This part is the bone of a humanoid robot's upper arm, between the arm's yaw drive and the elbow. Datum: shoulder centre, x forward, y outward, z up.

- Yaw drive: upright on the z axis, 62 mm round, from its flange at z −59 down to −116. A 49 mm pilot stands up from the flange, with six M3 threads on a 56 mm circle. The drive goes in crosswise, from behind, and its plugs must stay reachable from the body's side.
- Elbow output: faces outward at y 33, z −250. It has a 16 mm spigot, six M4 threads on 33 mm and a 2.5 mm dowel 16.5 mm below the axis.
- A 3 mm cable runs down the arm into the elbow's bore from outside.
- Two covers clamp on the frame by 2.9 mm tapping screws along x at y 10, z −140 and −154; their bosses stand 6 mm apart. Inside them there is room out to y 43.
- Above the covers the frame turns, up to 150° either way, inside the shoulder's shell. That is 87 mm round inside at z −110, and two bosses of its front cover, from x 28 outward, reach down to z −50.
- The forearm, about 84 mm across, folds forward to 131°.
- Loads: 56 N m about the elbow axis; 15 N m sideways at the elbow.
- 100 a year, the same piece for both arms.

The drive has to enter sideways and the forearm folds in front, so the load path can only run down the outside. I make it a channel, open toward the body, that follows the round drive in steps. It hangs from a 6 mm ring on the pilot and is 10.5 mm thick in the middle. A short rib above the ring stiffens the corner. A rib 3 mm high, and screw heads that stand on the ring, would both reach z −50, where the bosses of the shoulder's front cover end, and rub as the arm turns. So the rib is 2 mm high and the heads are sunk 1 mm into the ring. Both end at z −51, which gives 1 mm of air. The 12 mm screws then reach 7 mm into the drive's threads, which are 8 mm deep. If the channel's middle were 20 mm wide, its outer edges, at x 10 and y 42, would turn at a radius of 43.2 mm inside the shell's 43.5. That 0.3 mm is no more than a nylon shell's own tolerance, so the middle is 12 mm wide and the steps beside it are kept as close to the axis. No edge turns beyond 42.55 mm, which gives 0.95 mm of air.

Below the drive the channel narrows to a neck 26 mm wide and 9 thick, which leaves the folded forearm free. A 6 mm slot for the cable runs up from the elbow's bore, so 20 mm of width is left. In the neck's own plane 56 N m gives 56,000 / 1,000 mm³ = 56 MPa. Sideways, 15 N m gives 15,000 / 270 mm³ = 56 MPa. Both are modest for 7075, which I mill from a block and anodise.

The elbow's screw heads are sunk, so the covers pass over them. A 6 mm rib between the covers' bosses takes their two screws.

The part in build123d (millimetres):

```python
"""Upper arm frame. A channel round the yaw module, which narrows to the elbow where the bent forearm passes."""

import math
from dataclasses import dataclass
from build123d import *

X, Y, Z = Vector(1, 0, 0), Vector(0, 1, 0), Vector(0, 0, 1)
UPPER_ARM = 250
CLEAR = {2: 2.4, 3: 3.4, 4: 4.5, 5: 5.5, 6: 6.6}
COUNTERBORE = {2: 4.4, 3: 6, 4: 8, 5: 9.5, 6: 11}
LEAD_IN = 0.4


@dataclass(frozen=True)
class Socket:
    """A header with a mouth at each end. Plus, minus and the data pair each have a keyed plug of their own,
    5.5 across at most, so that a finished cable threads through every tube and grommet, one plug after the other.
    Its short legs are soldered by reflow and end inside the board, so that nothing stands out toward a rotor."""

    name: str
    across: float
    along: float
    high: float
    pins: tuple  # x, y and hole of plus and minus
    pairs: tuple  # y of each data pair


BUS_SOCKET = Socket("Bus socket", 14, 14, 5.5, ((-4.5, 0, 2.4), (4.5, 0, 2.4)), (-4, -2))


@dataclass(frozen=True)
class Module:
    """A hollow joint module. Its output face lies on z = 0, the rest behind it along -z."""

    name: str
    d: float  # over the reducer
    nose: float  # pilot that the link's ring sits on
    flange: float  # mounting face behind the output face
    race: float  # width of the crossed roller bearing
    web: float  # thickness of the output ring in front of the cup
    spline: float  # width of the circular spline
    cup: float  # over the flexspline
    output: float  # over the output ring, and the circle of its rollers
    spigot: float
    dowel: float
    bore: float  # clear way for the cables
    case_screws: tuple  # circle, thread, length
    output_screws: tuple
    tie_screws: tuple
    ring: tuple  # radius and thickness of the ring that holds the case
    disc: tuple  # the same of the disc on the output
    motor: tuple  # stator diameter, stack, end winding, stator bore, rotor bore, bare rim
    body: float  # over the motor housing
    fins: int
    bearing: tuple  # number, bore, diameter, width
    seal: tuple  # bore, diameter and width of the lip seal between rotor shaft and cable tube
    circlip: tuple  # DIN 471: thickness, groove diameter, groove width
    rings: tuple  # the motor's and the output's encoder ring: bore, diameter, master and nonius track, pole pairs
    socket: Socket
    size: int  # of the strain wave set
    ratio: int
    motor_rating: tuple  # N m rated, N m peak, rpm
    rating: tuple  # N m rated and peak at the output
    grams: tuple  # outer ring, output ring, circular spline, flexspline, wave generator, stator, magnets, bearing

    @property
    def gear(self):
        """The length of the reducer."""
        return self.web - CUP_SEAT + CUP_LENGTH * self.cup + REGISTER + 1

    @property
    def output_depth(self):
        """Of the threads in the output ring."""
        _, thread, length = self.output_screws
        return length - self.disc[1] + thread + 1

    @property
    def floor_z(self):
        return -self.gear - BULKHEAD

    @property
    def hub_z(self):
        """The front of the wave generator's hub, where its circlip lies."""
        return self.floor_z + self.bearing[3] + HUB

    @property
    def seal_z(self):
        return self.stack_z + 1

    @property
    def flat_y(self):
        """The flat by which the rotor shaft drives the wave generator."""
        return 0.45 * self.bearing[1]

    @property
    def stack_z(self):
        return self.floor_z - 1 - self.motor[2]

    @property
    def board_z(self):
        return self.stack_z - self.motor[1] - self.motor[2] - 1.5

    @property
    def encoder_z(self):
        return self.board_z + ENCODER_GAP

    @property
    def back_z(self):
        return self.board_z - BOARD - COVER


BULKHEAD = 2
BOARD = 1.6
COVER = 7.5
ENCODER_GAP = 1.5
REGISTER = 1.5
BOLTS = 6
CUP_LENGTH = 0.5
CUP_SEAT = 2
HUB = 8
SMALL = Module(
    "Small", d=62, nose=49, flange=11, race=10, web=10, spline=9, cup=43, output=42, spigot=16, dowel=2.5, bore=9,
    case_screws=(56, 3, 12), output_screws=(33, 4, 10), tie_screws=(56, 3, 40), ring=(32, 6), disc=(23, 7),
    motor=(50, 14, 4, 35, 26, 1.6), body=62, fins=0, bearing=(3802, 15, 24, 7), size=17, ratio=80,
    seal=(11, 17, 4), circlip=(1, 14.3, 1.1), rings=((23, 36, 26.1, 33.3, 32), (11, 22, 20.4, 12.4, 16)), socket=BUS_SOCKET,
    motor_rating=(0.42, 1.2, 3800), rating=(25, 56), grams=(138, 81, 85, 24, 45, 113, 49, 10),
)
GROOVE_HALF = 3
ARM_FACE = 33  # shoulder roll and elbow outputs from the arm's middle
KNUCKLE_DROP = 48  # from those axes down to the next output
ELBOW_BACKING = 2
CRADLE = ((19, 28.5), (21, 24))  # steps of the channel round an arm's module: from this half width on, a flange rises to this y
CRADLE_HALF, CRADLE_RELIEF = 26, 13
STRAP_Y = SMALL.d / 2 + 0.5
ARM_SCREWS_Y = 10
ARM_SCREWS_Z = (-140, -154)


def polar(radius, degrees):
    return radius * math.cos(math.radians(degrees)), radius * math.sin(math.radians(degrees))


def spot(at, way, toward=None):
    """A place whose z points along way, and whose -y points toward."""
    return (Plane(at, z_dir=way) if toward is None else Plane(at, x_dir=way.cross(toward), z_dir=way)).location


def circle_of(count, diameter, z=0.0, start=0.0):
    return [Pos(*polar(diameter / 2, start + 360 * k / count), z) for k in range(count)]


def anticlockwise(corners):
    area = sum(a[0] * b[1] - a[1] * b[0] for a, b in zip(corners, [*corners[1:], corners[0]]))
    return list(corners) if area >= 0 else list(corners)[::-1]


def outline(corners):
    """The face inside a belt laid round corners (u, v) and circles (u, v, radius); a negative radius is a hollow."""
    circles = [(Vector(c[0], c[1]), c[2] if len(c) > 2 else 0) for c in anticlockwise(corners)]
    if len(circles) == 1:
        return Face(Wire([Edge.make_circle(circles[0][1], Plane(circles[0][0]))]))
    runs, edges = [], []
    for (a, ra), (b, rb) in zip(circles, circles[1:] + circles[:1]):
        out = (b - a).normalized().rotate(Axis.Z, -math.degrees(math.acos((ra - rb) / (b - a).length)))
        runs.append((a + out * ra, b + out * rb))
    for (start, end), (following, _) in zip(runs, runs[1:] + runs[:1]):
        edges.append(Edge.make_line(start, end))
        if (following - end).length > 1e-6:
            edges.append(Edge.make_tangent_arc(end, end - start, following))
    return Face(Wire(edges))


def filleted(points, radius=0):
    """The corners of a polygon, rounded; a third number is a corner's own radius."""
    points, corners = anticlockwise(points), []
    for k, point in enumerate(points):
        before, here, after = (Vector(*p[:2]) for p in (points[k - 1], point, points[(k + 1) % len(points)]))
        r, a, b = point[2] if len(point) > 2 else radius, (before - here).normalized(), (after - here).normalized()
        centre = here + (a + b) * (r / abs(a.cross(b).Z))
        corners.append((centre.X, centre.Y, math.copysign(r, b.cross(a).Z)))
    return corners


def oblong(u0, u1, v0, v1, radius=0):
    return filleted([(u0, v0), (u1, v0), (u1, v1), (u0, v1)], radius)


def both_ways(half):
    """The whole of an outline that is symmetric about u = 0."""
    return [*half, *[(-c[0], *c[1:]) for c in half[::-1] if c[0]]]


def prism(axis, start, end, corners):
    """An outline in (y, z), (x, z) or (x, y), extruded along "x", "y" or "z"."""
    plane, way = {"x": (Plane.YZ, X), "y": (Plane.XZ, Y), "z": (Plane.XY, Z)}[axis]
    return Solid.extrude(Pos(way * start) * (plane * outline(corners)), way * (end - start))


def pad(axis, start, end, corners):
    add(prism(axis, start, end, corners))


def pocket(axis, start, end, corners):
    add(prism(axis, start, end, corners), mode=Mode.SUBTRACT)


def trim(axis, start, end, corners):
    add(prism(axis, start, end, corners), mode=Mode.INTERSECT)


def posts(diameter, height, spots, mode=Mode.ADD):
    with Locations(*spots):
        Cylinder(diameter / 2, height, align=(Align.CENTER, Align.CENTER, Align.MIN), mode=mode)


def holes(diameter, depth, spots):
    with Locations(*spots):
        Cylinder(diameter / 2, depth, align=(Align.CENTER, Align.CENTER, Align.MAX), mode=Mode.SUBTRACT)


def case_spots(m):
    return circle_of(BOLTS, m.case_screws[0], m.ring[1] - m.flange)


def output_spots(m):
    return circle_of(BOLTS, m.output_screws[0], m.disc[1] - m.output_screws[1])


def pilot_bore(diameter, depth, at, lead_in=True):
    posts(diameter, depth, [at], Mode.SUBTRACT)
    if lead_in:
        with Locations(at):
            Cone(diameter / 2 + LEAD_IN, diameter / 2, LEAD_IN, align=(Align.CENTER, Align.CENTER, Align.MIN), mode=Mode.SUBTRACT)


def case_seat(m, at, lead_in=True):
    """The pilot bore and bolt circle by which a link holds a module's case."""
    pilot_bore(m.nose, m.ring[1], at * Pos(0, 0, -m.flange), lead_in)
    holes(CLEAR[m.case_screws[1]], m.ring[1], [at * s for s in case_spots(m)])


def output_seat(m, at, cable_way=0, backing=0, groove=0):
    """The spigot bore, dowel hole, counterbored bolt circle and cable slot or groove of a link on a module's output."""
    circle, thread, _ = m.output_screws
    thick, bolts = m.disc[1] + backing, [at * s for s in output_spots(m)]
    pilot_bore(m.spigot, thick, at)
    holes(m.dowel, thick, [at * Pos(0, circle / 2, thick)])
    holes(CLEAR[thread], m.disc[1] - thread, bolts)
    posts(COUNTERBORE[thread], thread + backing, bolts, Mode.SUBTRACT)
    if cable_way:
        add(at * prism("z", thick - (groove or thick), thick, [(0, 0, GROOVE_HALF), (0, -cable_way, GROOVE_HALF)]), mode=Mode.SUBTRACT)


ARM_CASE = spot((0, 0, -KNUCKLE_DROP), Z, Y.rotate(Axis.Z, 120))  # its socket looks out of the channel's open side
ELBOW_OUT = spot((0, ARM_FACE, -UPPER_ARM), Y, Z)


def arm_ring(back):
    """The ring at the top of the upper arm and of the forearm; back is the stepped outside of the bone that hangs from it."""
    floor = -KNUCKLE_DROP - SMALL.flange
    pad("z", floor, floor + SMALL.ring[1], both_ways([(0, 0, SMALL.ring[0]), (CRADLE_HALF, CRADLE[-1][1])]))
    for half, outside in back:
        pad("z", floor, floor + SMALL.ring[1], oblong(-half, half, CRADLE[-1][1], outside))
    case_seat(SMALL, ARM_CASE, lead_in=False)  # the chamfer on the module's nose leads it in
    return floor


def cradle(back, top, bottom, seat_end, flange_end):
    """A channel that follows the round module in steps, inside and out. Its flanges stop a cutter's width short of the ring."""
    (narrow, step), (wide, rim) = CRADLE
    with BuildPart(mode=Mode.PRIVATE) as channel:
        for half, outside in back:
            pad("z", bottom, top, oblong(-half, half, step, outside))
        for end in (1, -1):
            pad("z", flange_end, top - CRADLE_RELIEF, oblong(end * wide, end * CRADLE_HALF, rim, step))
        pocket("y", 0, STRAP_Y, oblong(-narrow, narrow, seat_end, top, 6.2))
    add(channel.part)


(disc, thick), half, way = SMALL.disc, 13, 46
# The steps' edges stay within 42.55 of the arm's axis, so that they turn freely in the shoulder's shell
back, outside = ((CRADLE_HALF, 33.5), (21, 37), (14, ARM_FACE + thick)), ARM_FACE + thick + ELBOW_BACKING
with BuildPart() as frame:
    top = arm_ring(back)
    cradle(back, top, -192, -133, -170)
    trim("y", -50, 50, both_ways([(50, 0), (50, -150), (CRADLE_HALF, -160), (CRADLE_HALF - 4, -180), (half, -192)]))
    pad("y", ARM_FACE, outside, both_ways([(half, -170), (half + 30, 32 - UPPER_ARM, -30), (0, -UPPER_ARM, disc)]))
    pad("y", ARM_FACE + thick, outside, both_ways([(6, top + 8), (6, -140), (half, -170)]))
    pad("z", top, top + 8, filleted([(-10, 25.5, 2), (10, 25.5, 2), (10, ARM_FACE + thick), (-10, ARM_FACE + thick)]))  # stiffens the corner, below the shoulder's bosses
    for k in range(BOLTS):  # sinks the heads of the ring's screws by 1 mm; open to the bore, so that no thin lip is left there
        pocket("z", top + 5, top + 8, [(*polar(r, 360 * k / BOLTS), COUNTERBORE[3] / 2) for r in (22, SMALL.case_screws[0] / 2)])
    pad("y", 4, ARM_FACE, oblong(-3, 3, -161, -133, 1))  # rib that carries the covers
    holes(CLEAR[3], 6, [spot((3, ARM_SCREWS_Y, z), X) for z in ARM_SCREWS_Z])
    output_seat(SMALL, ELBOW_OUT, way, ELBOW_BACKING)

result = frame.part
```
